- Upright divider in a stereo viewer, standing lengthwise on the rail between two lenses so that each eye keeps to its own picture.
- Datum: foot centreline, at the lens board's card face.
- Lens board: a 2 mm screw enters the near end 31 mm up, reaching 11 mm in.
- Rail below: two 2.5 mm screws come up at 27 and 53 mm from the board and reach 13.8 mm in. They also carry the handle's hinge, and so the viewer's 2.5 N and the pull of the hand.
- A thin post closes the far end, held by 2 mm screws 12 and 28 mm up that reach 11.5 mm in.
- Room: 12 mm each side of centre, where the lens retainers begin. With its post it must end within 100 mm of the board, to leave the card holder its travel.
- Indoors, 30,000 a year.

Five screws end in this piece, so it needs wood around each one while staying thin at the top. Cherry strip is moulded to a taper, 9 mm at the foot and 4 mm at the top, then sawn to 73 mm and drilled. One profile serves the whole length, so no piece needs shaping by itself.

The hinge screws carry the most and enter at the thick foot. Their 1.8 mm pilots are 16 mm deep, and even at the bottom about 2.8 mm of wood remains each side. The 2 mm screws get 1.4 mm pilots, 14 mm deep. The highest, at 31 mm, still has 2.3 mm each side.

The lower end pilot stops 5 mm short of the nearer hinge pilot, so the two don't meet. Height is 53 mm, and the top edges are chamfered 0.8 mm. With a post a few millimetres thick, the far end stays well inside the 100 mm limit.

The part in OpenSCAD (millimetres):

```openscad
// Septum.

$fn = 96;

BODY_SCREW = [2, 16];
BRACKET_SCREW = [2.5, 20];
PILOT = [[2, 1.4], [2.5, 1.8]];
PILOT_DEEP = 14;
PILOT_BRACKET = 16;
BOARD_T = 13;
SEPTUM_L = 73;
SEPTUM_H = 53;
SEPTUM_FOOT = 9;
SEPTUM_TOP = 4;
POST_SCREW_Z = [12, 28];
SEPTUM_SCREW_Z = 31;
HINGE_X = -53;
EAR_PITCH = 26;
SEPTUM_SIDE = [
    [SEPTUM_FOOT / 2, 0],
    [SEPTUM_TOP / 2, SEPTUM_H - 0.8],
    [SEPTUM_TOP / 2 - 0.8, SEPTUM_H]
];
SEPTUM_SECTION = concat(
    SEPTUM_SIDE,
    [for (i = [len(SEPTUM_SIDE) - 1 : -1 : 0]) [-SEPTUM_SIDE[i][0], SEPTUM_SIDE[i][1]]]
);
SEPTUM_PILOTS = [  // mouth, rotation, diameter, depth
    for (side = [-1, 1])
        [[HINGE_X + BOARD_T + side * EAR_PITCH / 2, 0, 0], [0, 0, 0], lookup(BRACKET_SCREW[0], PILOT), PILOT_BRACKET],
    for (z = POST_SCREW_Z)
        [[-SEPTUM_L, 0, z], [0, 90, 0], lookup(BODY_SCREW[0], PILOT), PILOT_DEEP],
    [[0, 0, SEPTUM_SCREW_Z], [0, -90, 0], lookup(BODY_SCREW[0], PILOT), PILOT_DEEP]
];
eps = 0.01;

module pilot(d, depth) {
    translate([0, 0, -eps])
        cylinder(d = d, h = depth + eps);
}

module septum() {
    difference() {
        translate([-SEPTUM_L, 0, 0])
            rotate([90, 0, 90])
                linear_extrude(height = SEPTUM_L)
                    polygon(SEPTUM_SECTION);
        for (p = SEPTUM_PILOTS)
            translate(p[0])
                rotate(p[1])
                    pilot(p[2], p[3]);
    }
}

septum();
```
